Design the link between shoulder and elbow of a 5 kg robot arm. Datum: the shoulder axis, and the plane on which both joints' reducers are mounted. The link lies in front of that plane.

- Elbow axis: parallel, 390 mm up.
- Shoulder reducer: flange 142 mm, 11 thick, M5 heads on it; body 122. Output face 32 mm in front of the plane, 113 mm across, sixteen M5 on 100, 6 mm dowel 38 from the axis, to its left and 36° below level, seen from the front.
- Elbow reducer: flange 110 mm, 9 thick, M4 heads; body 94. Output face 30 mm in front, 86 mm across, sixteen M4 on 77, 4 mm dowel 29 above the axis.
- Under the heads of these M5 and M4 output screws lie steel rings, 4 mm thick: 116 mm across at the shoulder, 92 at the elbow. The shoulder's dowel is drawn out through its ring.
- Two M12 stop pins face the plane: 98 mm above and 5 left of the shoulder axis, and 84 below and 22 right of the elbow's, seen from the front; 4.4 kN sideways at peak drive torque.
- Cable strap in front, 200 mm up: two M4, 92 apart. An earth lug on an M4 screw lies under its middle.
- A 3 mm key sets each joint's zero, in slots across the arm and its neighbour: left of the shoulder axis and right of the elbow's, seen from the front.
- The links beyond weigh 225 N with the payload and hang 62 mm behind the plane. Shoulder peak torque 430 N m; that of the base axis, which stands upright, 440 N m.
- 400 a year.

Twist decides the section. The load hangs 92 mm from the middle of a 56 mm thick arm, so its weight alone twists it with 225 × 0.092 = 21 N m. The base axis twists it far harder when the arm is upright and the forearm reaches out: by up to its peak of 440 N m. In a closed box with 6 mm walls round 5300 mm² that is 440 000 / (2 × 5300 × 6) = 7 MPa of shear. An open-backed channel with 6 mm walls would be over a hundred times softer than a closed box, so the arm is a box, 122 mm wide.

Bending hardly matters: 430 N m gives about 7 MPa. The 6 mm wall is there to be poured, not for strength.

A closed box with thick hubs suits sand casting on a core, in A356. A 10 mm rib under the cable strap parts it into two cells. Each has a 47 mm hole at the back for its core, capped later. Bosses inside hold the stop pins.

The hubs are bored in steps from the back over the reducers, so the arm sits 2 mm off the plane. The screws go in from round recesses in front, through webs of 10 and 12 mm. It is milled from both sides only.

The part in CadQuery (millimetres):

```python
"""Upper arm. The origin lies on the shoulder axis (J2), 62 mm behind the reducers' mounting plane.
z runs up to the elbow axis (J3), and the front is -y."""

import math
import cadquery as cq


class Reducer:
    """A strain wave unit; z = 0 is the back of its flange, and the output face lies at z = height."""

    def __init__(self, flange, thick, screw, body, height, output, out_circle, out_screws, out_screw):
        self.flange = flange
        self.thick = thick
        self.screw = screw
        self.body = body
        self.height = height
        self.output = output
        self.out_circle = out_circle
        self.out_screws = out_screws
        self.out_screw = out_screw


def near(y, x=0, z=0):
    return cq.Plane((x, y, z), (1, 0, 0), (0, -1, 0))


def far(y, x=0, z=0):
    return cq.Plane((x, y, z), (1, 0, 0), (0, 1, 0))


def polar(r, degrees):
    return r * math.cos(math.radians(degrees)), r * math.sin(math.radians(degrees))


def spoke(face, r, degrees):
    """The face, moved out along a radius, with its x pointing outward."""
    outward = face.toWorldCoords(polar(1, degrees)) - face.origin
    return cq.Plane(face.toWorldCoords(polar(r, degrees)), outward, face.zDir)


ARM = 390
PITCH = {4: 0.7, 12: 1.75}
CLEAR = {4: 4.5, 5: 5.5}
LEAD_IN = 0.5
EDGE_BREAK = 0.4
DRAFT = 1.2
STOCK = 3
MARK_W = 3
STOP_PIN = (12, 27, 16)
STOP_RUN_OUT = 3
SMALL_CAP = (47, 6.5)
J2_UNIT = Reducer(142, 11, 5, 122, 32, 113, 100, 16, 5)
J3_UNIT = Reducer(110, 9, 4, 94, 30, 86, 77, 16, 4)
PILOT_DEPTH = 2
MARK_R = {u: u.flange / 2 - 1 for u in (J2_UNIT, J3_UNIT)}  # these zero slots run right through the skirt round the reducer's flange
OUTPUT_DOWEL = {J2_UNIT: (6, polar(38, 216)), J3_UNIT: (4, polar(29, 90))}
DOWEL_SEAT = {4: 6, 6: 8}
DOWEL_GRIP = {4: 3.98, 6: 5.98}  # the reamer for a link's hole that grips an m6 shank, by the dowel's diameter
EARTH_BOSS = 12
JOINT_Y = 62  # the reducers' mounting plane lies at y = -62
ARM_BACK, ARM_FACE, RING_SEAT = -64, -120, -104
HUB_D, ARM_W = 158, 122
ARM_WALL, ARM_RIB, CELL_CORNER = 6, 10, 6  # a closed box of two cells, with a rib under the strap
CELL_END = {J2_UNIT: 79, J3_UNIT: 63}  # each cell ends on this radius round its hub, so that the hub's wall is even
GROOVE = (43, 20, 13)  # width at the face and the floor, depth
RING = {J2_UNIT: (116, 56), J3_UNIT: (92, 40)}
RECESS = {J2_UNIT: 132, J3_UNIT: 102}
STRAP_Z = 200
STRAP_AT = [(-46, 0), (46, 0)]
ARM_HUBS = {J2_UNIT: 0, J3_UNIT: ARM}
ARM_EARTH_Y = ARM_FACE + GROOVE[2] - 2  # under the strap
ARM_STOPS = [spoke(far(ARM_BACK, 0, z), r, a) for z, r, a in ((0, 98, -93), (ARM, 87, 75.5))]  # J2 and J3
ARM_MARKS = [spoke(far(ARM_BACK), MARK_R[J2_UNIT], 180), spoke(far(ARM_BACK, 0, ARM), MARK_R[J3_UNIT], 0)]


def outline(plane, points):
    """A closed profile. A third number rounds that corner."""
    corners = []
    for i, point in enumerate(points):
        corner = cq.Vector(*point[:2])
        if len(point) == 2:
            corners.append((corner, None))
            continue
        back = (cq.Vector(*points[i - 1][:2]) - corner).normalized()
        ahead = (cq.Vector(*points[(i + 1) % len(points)][:2]) - corner).normalized()
        reach = point[2] / math.tan(back.getAngle(ahead) / 2)
        corners.append((corner + back * reach, corner + ahead * reach))

    start = corners[0][1] or corners[0][0]
    profile = cq.Workplane(plane).moveTo(start.x, start.y)
    for begin, end in corners[1:]:
        profile = profile.lineTo(begin.x, begin.y)
        if end is not None:
            profile = profile.tangentArcPoint((end.x, end.y), relative=False)
    begin, end = corners[0]
    if end is not None:
        profile = profile.lineTo(begin.x, begin.y).tangentArcPoint((end.x, end.y), relative=False)
    return profile.close()


def turned(profile, face):
    """A profile of (radius, z), revolved about the normal of a face."""
    section = cq.Plane(face.origin, face.xDir, face.yDir * -1)
    return outline(section, profile).revolve(360, (0, 0), (0, 1))


def bore(face, d, depth, fit=False):
    """A round recess under the origin of a face. One that fits is H7 and has a lead-in."""
    r = d / 2
    mouth = [(r + LEAD_IN, 0), (r, -LEAD_IN)] if fit else [(r, 0)]
    return turned([(0, 0), *mouth, (r, -depth), (0, -depth)], face)


def blind_hole(face, d, depth, kind="tapped", head=0, sunk=0):
    """A thread or a reamed hole is `depth` long; `head` and `sunk` give a counterbore."""
    if kind == "tapped":
        core, end = round(d - PITCH[d] + 0.01, 1), depth + 3 * PITCH[d]
    else:
        core, end = round(d - 0.2, 1), depth + 1
    mouth = [(head / 2, 0), (head / 2, -sunk), (d / 2, -sunk)] if head else [(d / 2, 0)]
    tip = -end - core / 2 * math.tan(math.radians(20))
    return turned([(0, 0), *mouth, (d / 2, -depth), (core / 2, -depth), (core / 2, -end), (0, tip)], face)


# The casting's skin, with a radius of 30 between the hub and the arm
parting = ARM_BACK + STOCK
hub_r, half = HUB_D / 2, ARM_W / 2
blend_x = half + 30
blend_z = math.sqrt((hub_r + 30) ** 2 - blend_x**2)
hub_x, hub_z = (c * hub_r / (hub_r + 30) for c in (blend_x, blend_z))
arm = (
    cq.Workplane(near(parting))
    .moveTo(-hub_x, hub_z)
    .threePointArc((0, -hub_r), (hub_x, hub_z))
    .tangentArcPoint((half, blend_z), relative=False)
    .lineTo(half, ARM)
    .threePointArc((0, ARM + half), (-half, ARM))
    .lineTo(-half, blend_z)
    .tangentArcPoint((-hub_x, hub_z), relative=False)
    .close()
    .extrude(parting - ARM_FACE, taper=DRAFT)
)

w, floor, depth = GROOVE
groove = [(-w / 2, ARM_FACE), (w / 2, ARM_FACE), (floor / 2, ARM_FACE + depth, 8), (-floor / 2, ARM_FACE + depth, 8)]
arm = arm.cut(outline(cq.Plane.XY(), groove).extrude(ARM))
for unit, z in ARM_HUBS.items():
    sunk = ARM_FACE - RING_SEAT + 2
    arm = arm.cut(turned([(0, 0), (RECESS[unit] / 2, 0), (RING[unit][0] / 2 + 2, sunk, 1.5), (0, sunk)], near(ARM_FACE, 0, z)))

arm = arm.newObject(arm.faces("<Y").val().innerWires()[0].Edges()).fillet(2.5)
arm = arm.newObject(arm.faces("<Y").val().outerWire().Edges()).fillet(4)
arm = arm.union(cq.Workplane(near(ARM_EARTH_Y + STOCK, 0, STRAP_Z)).circle(EARTH_BOSS / 2).extrude(2 * STOCK, taper=5))

# Takes the casting's stock off the back
arm = arm.cut(cq.Workplane(far(ARM_BACK)).rect(200, 1000).extrude(4 * STOCK))
arm = arm.faces(">Y").edges().chamfer(EDGE_BREAK)

# The cells, each drawn from its hub toward the rib
inside = ARM_W / 2 - ARM_WALL
cells = cq.Workplane(near(ARM_BACK - ARM_WALL))
for unit, z in ARM_HUBS.items():
    way = 1 if z < STRAP_Z else -1
    r, c = CELL_END[unit], CELL_CORNER
    rib = abs(STRAP_Z - z) - ARM_RIB / 2
    x = inside - c
    y = math.sqrt((r + c) ** 2 - x**2)
    end_x, end_y = x * r / (r + c), y * r / (r + c)
    cells = (
        cells.moveTo(way * inside, z + way * y)
        .lineTo(way * inside, z + way * (rib - c))
        .tangentArcPoint((way * x, z + way * rib), relative=False)
        .lineTo(-way * x, z + way * rib)
        .tangentArcPoint((-way * inside, z + way * (rib - c)), relative=False)
        .lineTo(-way * inside, z + way * y)
        .tangentArcPoint((-way * end_x, z + way * end_y), relative=False)
        .threePointArc((0, z + way * r), (way * end_x, z + way * end_y))
        .tangentArcPoint((way * inside, z + way * y), relative=False)
        .close()
    )
cells = cells.extrude(ARM_BACK - ARM_FACE - 2 * ARM_WALL, taper=DRAFT).faces("|Y").edges().fillet(3)

spine = ARM_FACE + depth + ARM_WALL
strap_wall = [(-w / 2 - 8, ARM_FACE), (w / 2 + 8, ARM_FACE), (floor / 2 + 3, spine, 12), (-floor / 2 - 3, spine, 12)]
cells = cells.cut(outline(cq.Plane.XY(), strap_wall).extrude(ARM))
for face in ARM_STOPS:
    inward = cq.Plane(face.origin, face.xDir, face.zDir * -1)
    boss = outline(inward, [(-45, -14, 12), (14, -14, 12), (14, 14, 12), (-45, 14, 12)])
    cells = cells.cut(boss.extrude(27, taper=2))
arm = arm.cut(cells)

# The hubs
for unit, z in ARM_HUBS.items():
    # The steps in the back of a hub: over the reducer's flange and its body, and the pilot for its output
    output = -JOINT_Y - unit.height
    heads = -JOINT_Y - unit.thick - unit.screw - 2
    arm = arm.cut(bore(far(ARM_BACK, 0, z), unit.flange + 3, ARM_BACK - heads))
    arm = arm.cut(bore(far(heads, 0, z), unit.body + 3, heads - output - PILOT_DEPTH))
    arm = arm.cut(bore(far(output + PILOT_DEPTH, 0, z), unit.output, PILOT_DEPTH, True))
    arm = arm.cut(bore(near(RING_SEAT - STOCK, 0, z), RING[unit][0] + 1, STOCK))

    wall = output - RING_SEAT
    arm = arm.cut(
        cq.Workplane(near(RING_SEAT, 0, z))
        .polarArray(unit.out_circle / 2, 0, 360, unit.out_screws)
        .circle(CLEAR[unit.out_screw] / 2)
        .extrude(-wall)
    )

    # That of J2 runs through, so that its dowel can be drawn through the ring
    d, (dowel_x, dowel_z) = OUTPUT_DOWEL[unit]
    seat = far(output, dowel_x, z + dowel_z)
    if unit is J2_UNIT:
        arm = arm.cut(cq.Workplane(seat).circle(DOWEL_GRIP[d] / 2).extrude(-wall))
    else:
        arm = arm.cut(blind_hole(seat, DOWEL_GRIP[d], DOWEL_SEAT[d] + 1, "reamed"))

# Core holes, strap, earth and stops
for z in (155, 245):
    arm = arm.cut(bore(far(ARM_BACK, 0, z), SMALL_CAP[0], ARM_WALL + 1))
arm = arm.cut(bore(near(ARM_EARTH_Y - STOCK, 0, STRAP_Z), EARTH_BOSS + 4, STOCK))
for x, y in STRAP_AT:
    arm = arm.cut(blind_hole(near(ARM_FACE, x, STRAP_Z + y), 4, 9))
arm = arm.cut(blind_hole(near(ARM_EARTH_Y, 0, STRAP_Z), 4, 9))
for face in ARM_STOPS:
    arm = arm.cut(blind_hole(face, STOP_PIN[0], STOP_PIN[2] + 1, head=STOP_PIN[0] + 0.5, sunk=STOP_RUN_OUT))

# Zero slots, each from the origin of a face outward along its x
for face in ARM_MARKS:
    arm = arm.cut(cq.Workplane(face).center(12 / 2, 0).slot2D(12, MARK_W).extrude(-8))

result = arm
```
